Between a robot's forearm and its palm lies an open wrist, full of cords and links. It needs a cover that keeps fingers and dirt out and hardly resists the joint. Heights count from the cover's foot, which stands on a ledge 5 mm below the edge of the forearm's mouth.

- Forearm: two rigid shells close round the foot. Their mouth is an oval of 64 x 49 mm; behind its lip is room for a rim 2 mm high.
- Palm: starts at 50 mm, where it is about 61 mm wide and 32 mm deep. It isn't fastened to the cover.
- Motion: 20 degrees to each side about an axis at 29 mm, and 45 degrees forward and back about one at 44 mm.
- Fitting: it goes on over the closed, finished hand, whose girth is two fifths more than that of the forearm's mouth, and comes off the same way.
- 10,000 a year, dry indoor use.

Stretching by two fifths and more over the hand rules out a cover of stiff plastic, plain or folded, and asks for a soft rubber. Silicone with a 1.5 mm wall does it, and gives way when the palm leans on it.

The sleeve is 58 mm high, so its top covers the palm's lowest 8 mm. It widens from 64 mm at the foot to 69 mm below a fold. That leaves the palm some room to tilt before it touches. The outside is formed by two mould halves. The sleeve is peeled off the mould's core foot last, and the foot stretches by three tenths to pass the part that forms the fold.

A plain sleeve with a wide top at 51 mm wouldn't keep fingers out. With the hand straight its top would stand 7 mm off the palm in front and behind; at 45 degrees the palm's far edge rises to 60 mm and would leave a gap of about 18 mm, in which a finger can be crushed as the wrist comes back. So the top runs up to 58 mm and is drawn in to 56 x 29 mm, so that it grips the palm, and the sleeve has an outward fold 6 mm deep just below the palm.

The fold gives the 12 mm that the far side lengthens. At 45 degrees it is 57 mm from the mouth's edge to the palm's far edge. The sleeve's wall measures 35 mm up to the fold, 10 mm round it and 17 mm in to the palm, 62 mm in all, which leaves 5 mm to pass over the links inside. At the sides it measures 58 mm, and a bend of 20 degrees takes 55 mm.

Over the 8 mm that the top grips, the palm narrows by 7 mm toward the wrist, and a smooth grip would creep off it. So a ridge is asked of the palm covers' designer, 1.5 mm high all round, from 51 to 52.5 mm, and the sleeve has a bead on its inside, 1.5 mm proud, that catches above the ridge. The palm covers are still drawn without the ridge, and without it the top can creep off and open the gap again. The top stretches by some eight tenths over the hand, and the bead's inner edge by eleven tenths, which silicone bears. The palm's lowest screws lie under the top, which is rolled down to reach them.

No screws or glue are needed. A rim at the foot, 2 mm high and 1.6 mm proud all round, is caught behind the shells' lip when they close. The top edge ends in a small bead, 0.4 mm proud and 1.6 mm high.

CAD program (CadQuery, mm):

```python
"""Cuff. A soft sleeve that grips the palm, with a fold below it; its foot is caught between the shells' lip and ledge."""

import math
import cadquery as cq

CUFF_WALL = 1.5
FULL = 2.6
CUFF_BEAD = (0.4, 1.6)
CUFF = [(0, 31.9, 24.4), (6, 31.9, 24.4), (19, 32.4, 24.4), (34, 33.9, 24.6), (40, 34.5, 24.8)]  # z, half width, half depth, up to the fold
# The fold and the top as moulded, before the palm stretches them: the outside, and the room inside with the bead that catches above the palm's ridge
FOLD = [(44, 40.5, 30.8), (47.6, 40.5, 30.8), (51.6, 28, 14.5), (58, 28, 14.5)]
FOLD_ROOM = [(40.8, 33, 23.3), (44.8, 39, 29.3), (46.5, 39, 29.3), (50.5, 26.5, 13), (53.5, 26.5, 13), (54, 25, 11.5), (55.5, 25, 11.5), (57, 26.5, 13), (59, 26.5, 13)]


def lean(depth, angle):
    return depth * math.tan(math.radians(angle))


def polar(r, angle):
    return r * math.cos(math.radians(angle)), r * math.sin(math.radians(angle))


def last_at(values, v):
    """The index of the last of the rising values that is not above v."""
    return sum(u <= v for u in values) - 1


def row_at(rows, z):
    """The row at z, on curves that pass through the given rows and never overshoot them."""
    rates = [[(v - u) / (b[0] - a[0]) for u, v in zip(a, b)] for a, b in zip(rows, rows[1:])]
    slopes = [rates[0], *([2 * p * q / (p + q) if p * q > 0 else 0 for p, q in zip(a, b)] for a, b in zip(rates, rates[1:])), rates[-1]]
    k = min(max(last_at([r[0] for r in rows], z), 0), len(rows) - 2)
    h = rows[k + 1][0] - rows[k][0]
    t = (z - rows[k][0]) / h
    return [(1 + 2 * t) * (1 - t) ** 2 * a + t * (1 - t) ** 2 * h * p + t * t * (3 - 2 * t) * b + t * t * (t - 1) * h * q
            for a, b, p, q in zip(rows[k], rows[k + 1], slopes[k], slopes[k + 1])]


def arch(z, x0, x1, depth, full, spans=16):
    """Half a section, from x1 over the crown at depth to x0. full: 2 is an ellipse, 5 nearly square. Its sides lean in by the draft."""
    half, side, fine = (x1 - x0) / 2, lean(abs(depth), 1.5), []
    for k in range(401):
        cos, sin = polar(1, k * 180 / 400)
        rise = abs(sin) ** (2 / full) if 0 < k < 400 else 0
        x = x0 + half + (half - side * rise) * math.copysign(abs(cos) ** (2 / full), cos)
        fine.append(cq.Vector(x, rise * depth, z))
    run = [0]
    for a, b in zip(fine, fine[1:]):
        run.append(run[-1] + (b - a).Length)
    points = [fine[0]]
    for k in range(1, spans):
        s = run[-1] * k / spans
        i = last_at(run, s)
        points.append(fine[i] + (fine[i + 1] - fine[i]) * ((s - run[i]) / (run[i + 1] - run[i])))
    points.append(fine[-1])
    ways = [cq.Vector(-side, way * depth, 0).normalized() * (run[-1] / spans) for way in (1, -1)]
    return cq.Edge.makeSpline(points, tangents=ways, parameters=list(range(spans + 1)), scale=False)


def oval(z, half, depth):
    return cq.Wire.assembleEdges([arch(z, -half, half, way * depth, FULL, spans=12) for way in (1, -1)])


def band(z, half, depth, high):
    return cq.Solid.extrudeLinear(oval(z, half, depth), [], cq.Vector(0, 0, high))


def cuff_body(fold, inset=0, over=0):
    """The sleeve's outside or the room inside it, with its fold's rows; over: how far it runs on below the foot."""
    top = CUFF[-1][0]
    low = [(z - over * (1 - z / top), half - inset, depth - inset) for z, half, depth in (row_at(CUFF, top * k / 8) for k in range(9))]
    return cq.Solid.makeLoft([oval(*row) for row in low + fold], True)


(top, half, depth), (proud, high) = FOLD[-1], CUFF_BEAD
result = (
    cq.Workplane(obj=cuff_body(FOLD))
    .union(cq.Workplane(obj=band(0, CUFF[0][1] + 1.6, CUFF[0][2] + 1.6, 2)))
    .union(cq.Workplane(obj=band(top - high, half + proud, depth + proud, high)))
    .cut(cq.Workplane(obj=cuff_body(FOLD_ROOM, CUFF_WALL, 1)))
)
```
